Each car in a school solar race carries a start number that officials read at check-in with the car in hand. Design the piece that bears it. It sits on a flat wooden pad, 24 mm wide and 38 mm long, and must not overhang the pad. The number needs a clear field of at least 15 x 30 mm that takes ink or print. It carries no load and sees dry summer weather; 10 are needed a year, and the workshop can cut thin sheet from a drawing.

Nothing loads this piece, so it only has to be flat, light in colour and easy to write on. White card 0.5 mm thick does that, and the pad behind it keeps it flat.

I cut it as a plain rectangle of 22 x 38 mm. The length uses the whole pad. The width is 2 mm less than the pad's, so a pupil can line the card up with one long edge and it will not hang over the other. The field is well above the 15 x 30 mm asked for.

A laser cuts it straight from the drawing, with clean square edges and no tool to pay for, which suits ten pieces. It has no holes, since glue holds it over its whole back.

CAD program (build123d, mm):

```python
"""Number card."""

from build123d import *

STRIP_L = 38
CARD_W, CARD_L, CARD_T = 22, STRIP_L, 0.5
UP = (Align.CENTER, Align.CENTER, Align.MIN)

with BuildPart() as card:
    Box(CARD_W, CARD_L, CARD_T, align=UP)

result = card.part
```
